When a hand presses on a small robot car, up to 17 N goes through a freely rolling 12 mm steel ball into the deck above it, and this part passes that load on. The deck's flat underside lies 9.4 mm above the ball's centre; the cup around the ball has a bore of 12.4 mm up to 7.8 mm above that centre, and from there to the deck a recess 13.2 mm wide. The part drops in from above before the cup is screwed on, runs without grease in indoor dust, and is needed 20,000 times a year.

A dish that rides on the ball's crown does the job, and acetal lets steel slide on it dry. Injection moulding suits the small round shape.

The dish has a radius of 6.15 mm against the ball's 6 mm, and its centre lies 0.15 mm lower. So it touches at the top, where the ball can't wedge and is pressed with no more than the load. Against rolling, friction there has the ball's full radius of 6 mm as its lever, so it is the acetal that must keep the drag low; only when the ball spins about the upright axis is the lever short.

A flange 13 mm across and 1.6 mm thick fills the recess between the cup's shoulder and the deck, so the cap can't drop or tilt. Below it a skirt of about 12 mm centres it in the bore.

A solid block would be over 3 mm thick and would sink as it cools. I hollow the top and leave a rim and a middle post that both reach the deck. The post is still 3 mm thick at its root, so the dish may sink slightly below it; the ball then rides on a small ring round that spot, which carries it as well. If the post carried everything, 17 N on its 2.4 mm tip would be 3.8 MPa, which acetal stands easily.

The part in CadQuery (millimetres):

```python
"""Caster cap."""

import cadquery as cq

LEAD_IN = 0.3
BOARD = 1.6  # thickness of the deck
TYRE_R = 22
MOTOR_H = 10
AXLE_Z = TYRE_R
DECK_Z = AXLE_Z - MOTOR_H / 2
BALL_D = 12
BALL_PLAY = 0.15
CUP_TOP = DECK_Z - BOARD - BALL_D / 2
CAP_R, CAP_FLANGE, CAP_SKIRT_Z = 6.5, 1.6, 5.2


def make_caster_cap():
    """A dish that rides on the ball; its post and rim carry the load to the deck."""
    seat, shoulder = BALL_D / 2 + BALL_PLAY, CUP_TOP - CAP_FLANGE
    cap = (
        cq.Workplane("XZ")
        .polyline([
            (0, CAP_SKIRT_Z),
            (BALL_D / 2 - LEAD_IN, CAP_SKIRT_Z),
            (BALL_D / 2, CAP_SKIRT_Z + LEAD_IN),
            (BALL_D / 2 + 0.05, shoulder),
            (CAP_R - 0.05, shoulder),
            (CAP_R, CUP_TOP),
            (CAP_R - 1.5, CUP_TOP),
            (CAP_R - 1.8, shoulder - 0.6),
            (1.5, shoulder - 0.4),
            (1.2, CUP_TOP),
            (0, CUP_TOP),
        ])
        .close()
        .revolve(360, (0, 0, 0), (0, 1, 0))
    )
    ball = cq.Workplane("XY").sphere(seat).translate((0, 0, -BALL_PLAY))
    return cap.cut(ball)


result = make_caster_cap()
```
